At the end of a robot arm's 75 mm barrel, a round opening gives access to a circuit board 55 mm across, which lies 16 mm inside. This part closes it. The barrel's end face turns into its side with a 15 mm radius. The opening has a step 58.4 mm across and 2.7 mm deep, then a 56 mm hole that ends 8.5 mm below the end face, with a wider space behind. Where the arm's hollow neck joins the barrel, over about 27° to either side of the neck's middle, the hole ends sooner, at the least 6 mm below the end face. The board must pass through the whole hole, so nothing may be left standing in it. A fitter should get the cover off with a small screwdriver and push it back by hand. Kitchen staff wipe over it every day. We need 1,000 a year.

The step is only 1.2 mm wide, too narrow for screws, and bosses in the hole would stop the board. The cap therefore clips in. It is injection moulded in ABS, with two slides in the tool for the barbs.

A 58.2 mm disc sits in the step, and its outside carries on the barrel's rounding. Its middle is 2.2 mm thick.

Four hooks, 7 mm wide and 1.1 mm thick at the root, reach through the hole. Each barb is to grip 0.4 mm behind the edge. Over about 6.2 mm of length this bends the hook by a strain of 1.5 × 1.1 × 0.4 / 6.2² = 1.7%, which ABS should bear for occasional opening. The barbs' 45° holding faces let the cap be prised off.

The cap goes in with its notch to one side, square to the neck: all four hooks then stand at least 56° from the neck's middle, where the hole is 8.5 mm deep. With the notch pointing away from the neck, 20° off the neck's line, one of the four barbs would lie about 2.5 mm beyond the hole's edge and grip nothing. Nothing on the cap sets this angle, so the fitter must be told: the assembly and service instructions are to say it. The eye is good enough, as the cap may stand 56 − 27 = 29° off either way. The designer of the arm's assembly model, where the notch still points away from the neck, is asked to turn the cap there by 70°, the way its notch already leans.

A 5 mm notch between two hooks takes the screwdriver under a lip about 1.3 mm thick. A small floor closes the notch from below, but for a slit of about 0.3 mm along the hole's edge.

The part in CadQuery (millimetres):

```python
"""Forearm cap."""

import cadquery as cq

COVER_WALL = 2.2
DRAFT = 1.5
WRIST_D, BARREL_EDGE = 75, 15
CLIP_D, CLIP_HOLE, CLIP_LEDGE, CLIP_WALL, BARB = 58.4, 56, 2.7, 8.5, 0.4  # the wrist's caps clip into holes that a driver board passes
HOOK_X, HOOK_W = 12, 7
PRY_W, PRY_R, PRY_UNDERCUT, PRY_LIP = 5, 26, 1, 1.6  # a blade gets under a lip between two hooks
HOOK_FACE = [(CLIP_HOLE / 2 + out, -depth) for out, depth in ((0, 1.9), (-0.05, CLIP_WALL - 0.05), (BARB, CLIP_WALL + BARB), (BARB, CLIP_WALL + 0.8), (-0.3, CLIP_WALL + 2.2))]


def turned(points):
    """A closed outline in x and z, revolved about z."""
    return cq.Workplane("XZ").polyline(points).close().revolve(360, (0, 0, 0), (0, 1, 0))


def drum():
    """A wrist barrel's rounded end, with its end face at z = 0."""
    return cq.Workplane("XY").circle(WRIST_D / 2).extrude(-2 * BARREL_EDGE).edges(">Z").fillet(BARREL_EDGE)


def pry_undercut():
    return (
        cq.Workplane("XY", origin=(0, PRY_R - PRY_UNDERCUT, -CLIP_LEDGE))
        .box(PRY_W, CLIP_D / 2, CLIP_LEDGE - PRY_LIP, centered=(True, False, False))
    )


r, leg = CLIP_D / 2 - 0.1, CLIP_HOLE / 2

hooks = turned([(leg - 1.1, -1.5), *HOOK_FACE, (leg - 0.9, HOOK_FACE[-1][1])]).intersect(
    cq.Workplane("XY").pushPoints([(HOOK_X, 0), (-HOOK_X, 0)]).box(HOOK_W, CLIP_D, 30)
)

# closes the pry pocket from below
pocket_floor = (
    cq.Workplane("XY", origin=(0, PRY_R - 0.4, -COVER_WALL))
    .placeSketch(cq.Sketch().rect(PRY_W + 2.4, 4.2).vertices().fillet(1))
    .extrude(-1.7, taper=DRAFT)
)

# the notch; the cap goes in with it square to the arm's neck
notch = cq.Workplane("XY", origin=(0, PRY_R, 0)).box(PRY_W, CLIP_D, 2 * CLIP_LEDGE, centered=(True, False, True))

cap = (
    turned([(0, 1), (r - 0.1, 1), (r, -CLIP_LEDGE), (leg - 2, -CLIP_LEDGE), (leg - 3, -COVER_WALL), (0, -COVER_WALL)])
    .intersect(drum())
    .union(hooks)
    .union(pocket_floor)
    .cut(notch)
    .cut(pry_undercut())
)

result = cap
```
